Inside the hollow wall of an air shower, an upright wall must keep a dry electrical bay apart from a clean-air riser at about 375 Pa. Take u from the cabin's wall face, and heights from the deck on which the part stands. The roof is at 479 and the rear skin at u = 224. In front, the deck's rail ends at height 55 and the head rail begins at 330, both with their faces at u = 12. Between them the part must continue that face as the seat of two wall panels, whose joint lies 28 mm from the bay-side face, toward the riser. Each panel's gasket covers a band from 18.5 to 27.5 mm off the joint's middle. The head rail ends at 380; above it the case's front steps out to u = 1, and a separate plate, welded to the part's bay side, closes that pocket. Deck and roof have flanges of their own on the rear skin, 1 thick, which reach up to height 19 and down to 460. A 150 g pressure switch hangs on the bay side from two M4 screws at height 380, u = 97 and 193. We build 250 a year.

375 Pa on about 0.1 m² is only some 38 N, so a 1 mm DC01 sheet with folded edges will do. It is laser cut, folded, welded to deck, roof and rear skin, and powder coated with them.

All four flanges fold toward the riser, which leaves the bay side flat for the switch. Three are 20 wide, for welding. The front one is 56 wide, 28 either side of the panel joint, so one fold takes the gaskets of both panels. On the bay side the bend takes the last 2, so the outer 1.5 of that gasket's band has no flat seat; the gasket is a hollow D that bears with its middle, and still seals. The front flange runs from 55.2 to 329.8 and so fits between the two rails with 0.2 at each end; silicone closes those gaps, and also the 1 mm between the plate's edge and the backs of the rails, and between it and the rear flanges of deck and roof.

The switch's holes are 5.4, for pressed-in M4 nuts, because 1 mm of sheet holds hardly more than one turn of thread.

The part in OpenSCAD (millimetres):

```openscad
// Bay partition. The partition beside the switchgear; it carries the filter's pressure switch.

$fn = 96;

WIDTH = 1240;
HEIGHT = 2100;
AISLE = 790;
CASE = (WIDTH - AISLE) / 2;
CEILING = 1980;
T = 1;  // sheet of the cases and the lining
TAB = 20;  // its welding flanges
PLAY = 0.2;  // between sheet edges that meet; sealed with silicone
REBATE = 12;
RAIL = 56;
SILL = 30;
HIGH_JOINT = 1647;
HIGH_DECK = HIGH_JOINT - RAIL / 2;
HEAD_Z = CEILING - SILL;
GAUGE_U = 145;
GAUGE_Z = 2000;
GAUGE_SCREWS = [-48, 48];
CLINCH_HOLE = 5.4;  // M4

// Points of an arc about c, from angle a to angle b.
function arc(c, r, a, b, n = $fn / 4) =
    [for (i = [0:n]) let (w = a + (b - a) * i / n) c + r * [cos(w), sin(w)]];

// Section of a folded sheet: the outer corner is at the origin, the plate runs along +x.
// The inside radius is t.
module folded(height, t) {
    c = [2 * t, 2 * t];
    polygon(concat(
        [[3 * t, 0]],
        arc(c, 2 * t, 270, 180),
        [[0, height], [t, height]],
        arc(c, t, 180, 270),
        [[3 * t, t]]
    ));
}

// A flange folded up from a plate on z = 0. Its outer face runs from a to b, with the plate on the left.
module flange(a, b, height, t = T) {
    along = b - a;
    translate([a[0], a[1], 0])
        rotate([0, 0, atan2(along[1], along[0])])
            rotate([90, 0, 90])
                linear_extrude(height = norm(along))
                    folded(height, t);
}

// Holes along z, reaching so far to each side of their points.
module holes(d, points, reach = 5) {
    for (p = points)
        translate([p[0], p[1], 0])
            cylinder(d = d, h = 2 * reach, center = true);
}

// Keeps the electrical bay out of the air stream; x is u, y runs up from the upper deck.
module partition() {
    foot = HIGH_DECK + T;
    bend = 2 * T;
    top = HEIGHT - T - foot;
    front = REBATE + bend;
    back = CASE - T - bend;

    translate([front, bend, 0])
        cube([back - front, top - 2 * bend, T]);
    flange([front, 0], [back, 0], TAB);
    flange([back, top], [front, top], TAB);
    flange([CASE - T, TAB], [CASE - T, top - TAB], TAB);
    flange([REBATE, HEAD_Z - PLAY - foot], [REBATE, RAIL - T + PLAY], RAIL);
}

difference() {
    partition();
    holes(CLINCH_HOLE, [for (x = GAUGE_SCREWS) [GAUGE_U + x, GAUGE_Z - HIGH_DECK - T]]);
}
```
